Ten times a year we need the cushion between a rigid forearm splint and the skin. The splint's flat underside is 28 mm wide (y = ±14) from x = -2 to 151 mm. It then widens into a hand plate from y = -33 to 23, ending near x = 193. Flush screw heads, 4.5 mm across, must stay removable with the cushion in place: (2, ±6), (24.5, ±7), (53.9, ±11), (79.3, ±11), (94.3, ±9.2), (163.5, -1), (164.5, -27.5), (172, -25.5) and (168, 14.5). A cover drops out downward at x = 167 to 177.5, y = -20 to -4. From x = 179, between y = -21 and 10, and already from x = 174.5 where y is above -2, the underside belongs to a tray that slides out forward. A 1.2 mm cord that holds the thumb crosses at x = 125, between splint and cushion. Two straps, at x = 17 and 98, pass through slots in the splint that start at y = ±12.5, and each press it down with up to 180 N.

The cushion has to spread 360 N and leave fourteen screws, a cover, a tray and the thumb's cord free. I cut it from 4 mm closed-cell foam with a laser, since a flat outline with holes needs no tool.

The forearm strip is 24 mm wide, which keeps it clear of the strap slots, and about 154 mm long. That gives 360 / 3,700, or about 0.1 MPa on average. Skin bears that for moments only, since its blood supply begins to fail at about 0.004 MPa, and no pad can mend it: 360 N would need 90,000 mm². The straps' middle, at x = 57.5, lies 25 mm behind the strip's, so the rear end bears 1 + 6 x 25 / 154, or about 2 times the average. At rest the two straps may therefore press with half of 0.004 x 3,700, or about 7 N, together. I've asked the straps' designer for a mark on each, drawn at the fitting where that strap presses with 3.5 N; the splint mustn't be worn before it has them. The strip starts at x = 5.5, clear of the rearmost screws. Over the hand it widens to 30 mm, from y = -19 to 11, which leaves the three outer hand screws uncovered.

The screws at x = 24.5 get 5 mm holes. Those near the edges get 5 mm slots that run out through the side, so no thin rim of foam is left to tear. A notch from x = 166 to 179 lets the cover out. A round hole for the screw at x = 163.5 would leave a neck of only 1 mm at the notch's corner, and that neck would tear, so this hole runs out into the notch as a slanting 5 mm slot. The last 11 mm, and beside the notch the last 15.5 mm, lie under the tray and must stay unglued there. So must a strip from x = 122 to 128, where the thumb's cord crosses.

The model, in build123d:

```python
"""Pad."""

from math import copysign
from build123d import *

CUT = Mode.SUBTRACT
TONGUE_SCREWS = [(163.5, -1), (164.5, -27.5), (172, -25.5), (168, 14.5)]
PAD_T, PAD_W, PAD_X, PAD_HAND, PAD_CORNERS, PAD_HOLE = 4, 24, (5.5, 160), (151, 190, -19, 11), (3, 6), 5
PAD_NOTCH = (166, 179, -19, -3.5)  # the cover comes out here
NOTCH_X = 47.5
NOTCH_PITCH = 6.35
NOTCH_Y = 11
MOTOR_SCREWS = [(NOTCH_X + k * NOTCH_PITCH, side * NOTCH_Y) for k in (1, 5) for side in (-1, 1)]
CRADLE_X = (30, 89.5)
BLOCK_X = (CRADLE_X[1], 99)
GUARD_SCREWS = [(sum(BLOCK_X) / 2, side * 9.2) for side in (-1, 1)]
END_SCREWS_FRONT = [(24.5, -7), (24.5, 7)]


def span(x0, x1, y0, y1, radius=0.0, mode=Mode.ADD):
    """A rectangle between two corners, in the open sketch."""
    with Locations(((x0 + x1) / 2, (y0 + y1) / 2)):
        if radius:
            RectangleRounded(abs(x1 - x0), abs(y1 - y0), radius, mode=mode)
        else:
            Rectangle(abs(x1 - x0), abs(y1 - y0), mode=mode)


def pad_plan():
    with BuildSketch() as plan:
        span(*PAD_X, -PAD_W / 2, PAD_W / 2, PAD_CORNERS[0])
        span(*PAD_HAND, PAD_CORNERS[1])
        span(*PAD_NOTCH, mode=CUT)
        with Locations(*END_SCREWS_FRONT):  # every screw comes out with the pad left on
            Circle(PAD_HOLE / 2, mode=CUT)
        x, y = TONGUE_SCREWS[0]
        with Locations((x + PAD_HOLE / 2, y - PAD_HOLE / 2)):  # runs out into the notch, so that no thin neck is left at its corner
            SlotCenterToCenter(2**0.5 * PAD_HOLE, PAD_HOLE, rotation=-45, mode=CUT)
        with Locations(*[(x, y + copysign(PAD_HOLE, y)) for x, y in MOTOR_SCREWS + GUARD_SCREWS]):
            SlotCenterToCenter(2 * PAD_HOLE, PAD_HOLE, rotation=90, mode=CUT)
    return plan.sketch


with BuildPart() as pad:
    extrude(pad_plan(), amount=PAD_T)

result = pad.part
```
